When a gripper's air piston reaches its forward end, it would strike an aluminium wall at up to 0.19 m/s and then press on it with 1,257 N. A soft stop is wanted on the piston's front face, which is flat from a hub of 16 mm diameter, 1 mm high, out to 29.4 mm diameter. The wall has a 13 mm opening in its centre. Air may be dry or oily, at 5 to 60 °C, and 400 stops are needed a year.

Oily air rules out natural rubber, so the stop is nitrile. A flat ring is enough, and it is cut from 2 mm sheet without a mould.

The 16 mm bore fits round the hub, which centres the ring while its glue sets. The outside is 28 mm, 0.7 mm inside the face's edge all round. That leaves 415 mm² of rubber, and 1,257 N presses it with 3 MPa.

At 2 mm thick it stands 1 mm above the hub. The rubber therefore touches first, and the hub takes over if it is squeezed by 1 mm. The whole ring lands on solid wall, outside the 13 mm opening.

The part in CadQuery (millimetres):

```python
"""Bumper."""

import cadquery as cq

HUB_D = 16
BUMPER_D, BUMPER_T = 28, 2

result = (
    cq.Workplane("XY")
    .circle(BUMPER_D / 2)
    .circle(HUB_D / 2)
    .extrude(BUMPER_T)
)
```
